- One piece that serves as both top and bottom of a bathroom wall cabinet: 20,000 a year for 10,000 cabinets.
- It fits between two sides 230 mm apart. The cabinet is 127 mm deep, including a 1 mm band on the front and rear edges. Depths below are from the finished front edge.
- Each side presents two cam bolts, 28 and 92 mm back, whose heads reach 34 mm in, and an 8 mm dowel, 60 mm back, that stands out 20 mm. The matching cams are 15 mm across and 12 mm deep.
- A 6 mm back, front face at 116 mm, enters the inner face by 3.5 mm.
- As the bottom it takes a 3.5 mm lock screw from below, in the middle, 107 mm back, entering 11 mm.
- Load: 100 N as the bottom, 260 N as the top. Steam and splashes.

Making top and bottom alike means one program and one stock item, at the price of a lock-screw pilot in the top that is never used.

The material is 15 mm melamine-faced MDF of the moisture-resistant grade, because plain MDF swells where steam and splashes get past the melamine. A cam bore is 12 mm deep, so 3 mm of board remains under it. The cams open on the outer face, away from the contents. On the top that face looks up, and its four cam bores and its unused pilot, left open, would let water through the melamine. So once the cams there are locked, they get cover caps that overlap the 15 mm bores, bedded in silicone, and the pilot is filled with silicone. That takes four caps a cabinet, 40,000 a year. Each cam sits 34 mm from the end, where the bolt's head arrives through an 8 mm hole.

The end hole for the dowel is 21 mm deep, 1 mm more than the dowel needs, which leaves room for glue. The back's groove, 6.4 × 4 mm, runs straight through from end to end, because the sides cover its ends.

Strength is no issue. With 260 N in the middle of the 230 mm span, bending is 14,950 Nmm / 4,350 mm³ = 3.4 MPa, taken across the groove and the pilot.

The part in FreeCAD (millimetres):

```python
"""Deck. The top; turned over, the bottom."""

import FreeCAD as App
import Part
from FreeCAD import Vector

WIDTH = 260
DEPTH = 127
BOARD = 15  # melamine-faced MDF, moisture-resistant grade
BAND = 1  # thickness of the band that seals every open edge
CORE_DEPTH = DEPTH - 2 * BAND
INSIDE = WIDTH - 2 * BOARD
ROWS = (28, 92)  # cams, 64 apart in the 32 mm system
MIDDLE_ROW = sum(ROWS) / 2
CAM_D, CAM_DEPTH, CAM_SET = 15, 12, 34  # standard 15 mm cam fitting, 34 mm drilling distance
BOLT_HOLE = 8
DOWEL_D, DOWEL_LENGTH, DOWEL_IN_SIDE = 8, 30, 10
PILOT, BORE_DEPTH = 2.5, 12  # pilot for the 3.5 mm lock screw, and its depth
BACK, BACK_Y = 6, 116  # thickness and front face of the back
GROOVE = 6.4
GROOVE_DEPTH = 4
GROOVE_Y = BACK_Y + BACK - GROOVE / 2  # the back bears on the groove's rear flank
FLAT = 2  # air gap between the cabinet's rear edges and the wall
LOCK_SET = 22  # from the wall to the lock screw
LOCK_Y = DEPTH + FLAT - LOCK_SET  # top and bottom are bored alike, so both have its pilot; the top's is filled with silicone
CAMS = [(s * (INSIDE / 2 - CAM_SET), y) for s in (-1, 1) for y in ROWS]  # capped on the top
DOWEL_HOLE_DEPTH = DOWEL_LENGTH - DOWEL_IN_SIDE + 1

deck = Part.makeBox(INSIDE, CORE_DEPTH, BOARD, Vector(-INSIDE / 2, BAND, -BOARD / 2))
groove = Part.makeBox(
    INSIDE, GROOVE, GROOVE_DEPTH, Vector(-INSIDE / 2, GROOVE_Y - GROOVE / 2, -BOARD / 2)
)
deck = deck.cut(groove)

down = Vector(0, 0, -1)
for x, y in CAMS:
    deck = deck.cut(Part.makeCylinder(CAM_D / 2, CAM_DEPTH, Vector(x, y, BOARD / 2), down))
deck = deck.cut(Part.makeCylinder(PILOT / 2, BORE_DEPTH, Vector(0, LOCK_Y, BOARD / 2), down))

for s in (-1, 1):
    inward = Vector(-s, 0, 0)
    for y in ROWS:
        bolt = Part.makeCylinder(BOLT_HOLE / 2, CAM_SET, Vector(s * INSIDE / 2, y, 0), inward)
        deck = deck.cut(bolt)
    dowel = Part.makeCylinder(
        DOWEL_D / 2, DOWEL_HOLE_DEPTH, Vector(s * INSIDE / 2, MIDDLE_ROW, 0), inward
    )
    deck = deck.cut(dowel)

result = deck
Part.show(result)
```
